A spindle cartridge is bolted to the front of a machine's headstock. This part holds its rear end against the back of the same headstock. Distances in mm behind the headstock's back face.

- Headstock: bore 135; its length varies by ± 2, from 239 to 243.
- Cartridge: body 135 across, ending anywhere from 1 proud of the back face to 3 short of it. Behind it follows a thread M130 × 2, cut from 4 to 23 behind the body's end.
- Next on the cartridge is a cover 126 across. The part must come on over it, after the cartridge is in place.
- It must not work loose under cutting vibration, and locking it must spare the cartridge's thread.
- Oil that gets past the last seal in the bore must be able to run out.
- Fitted and removed by hand tools at each spindle change; 400 a year.

A headstock that varies by 2 mm either way calls for a nut, which stops wherever the face happens to be. The M130 × 2 thread also clears the 126 mm cover.

The ring is 173 mm across and 23 mm long, turned from C45 and blackened, with its front face ground square to the thread. The front 2 mm is opened to 139 mm, so a body that stands 1 mm proud does not keep the ring off the headstock.

Three M8 holes run from the rim into the thread. They take set screws with brass tips, which lock the ring without marking the steel thread. Three 6 mm holes on a 155 mm circle are for a pin spanner.

Six radial slots in the front face, each 8 mm wide and 2 mm deep, let leaked oil out. The nut may stop at any angle, and a single slot could end up at the top, where oil would fill the mouth before any ran out. With six, 60° apart, one always lies within 30° of the bottom.

CAD program (build123d, mm):

```python
"""Rear ring."""

from build123d import *

EDGE = 0.5
M8 = (8, 1.25)
RING_THREAD = (130, 2)
ROOT_R = 0.6
RING_D, RING_L, RING_MOUTH_D, RING_MOUTH_L, RING_LOCK_AT = 173, 23, 139, 2, 13
RING_PIN_D, RING_PIN_CIRCLE, RING_PIN_ANGLES = 6, 155, range(35, 360, 120)
RING_LOCK_ANGLES, RING_SLOT_ANGLES, RING_SLOT_W, RING_SLOT_DEEP = range(65, 360, 120), range(23, 360, 60), 8, 2
REAR_RING = ([(RING_D, 0, 3), (RING_D, RING_L, 1)],
             [(RING_MOUTH_D, 0, EDGE), (RING_MOUTH_D, RING_MOUTH_L), (RING_THREAD[0], RING_MOUTH_L, EDGE), (RING_THREAD[0], RING_L, EDGE)])
FRONT = Rot(180, 0, 0)
RIM = Rot(0, 90, 0)


def around(circle, angles, z, facing):
    """Places on a circle whose z axes point to the front, to the rear or out of the rim."""
    return [Rot(0, 0, angle) * Pos(circle / 2, 0, z) * facing for angle in angles]


def section(outside, inside, roots=()):
    """Half the section of a turned piece; roots are the corners that have a radius."""
    corners = outside + inside[::-1]
    with BuildSketch(Plane.XZ) as half:
        Polygon(*[(d / 2, z) for d, z, *_ in corners], align=None)
        for d, z, size in [corner for corner in corners if len(corner) == 3]:
            chamfer(half.vertices().sort_by_distance((d / 2, z))[0], size)
        for d, z in roots:
            fillet(half.vertices().sort_by_distance((d / 2, z))[0], ROOT_R)
    return half.sketch


def core(thread):
    return round(thread[0] - thread[1], 1)


def tapped_hole(thread, depth, run_out=3):
    d, pitch = thread
    CounterSinkHole(d / 2, d / 2 + EDGE, depth, 90)
    Hole(core(thread) / 2, depth + run_out * pitch)


with BuildPart() as ring:
    revolve(section(*REAR_RING), Axis.Z)
    with Locations(around(RING_PIN_CIRCLE, RING_PIN_ANGLES, 0, FRONT)):  # for a pin spanner
        Hole(RING_PIN_D / 2)
    with Locations(around(RING_D, RING_LOCK_ANGLES, RING_LOCK_AT, RIM)):
        tapped_hole(M8, RING_L + 2, 0)
    with Locations(around(RING_PIN_CIRCLE, RING_SLOT_ANGLES, 0, FRONT)):  # let leaked oil out, wherever the nut stops
        Box(2 * RING_L, RING_SLOT_W, 2 * RING_SLOT_DEEP, mode=Mode.SUBTRACT)

result = ring.part
```
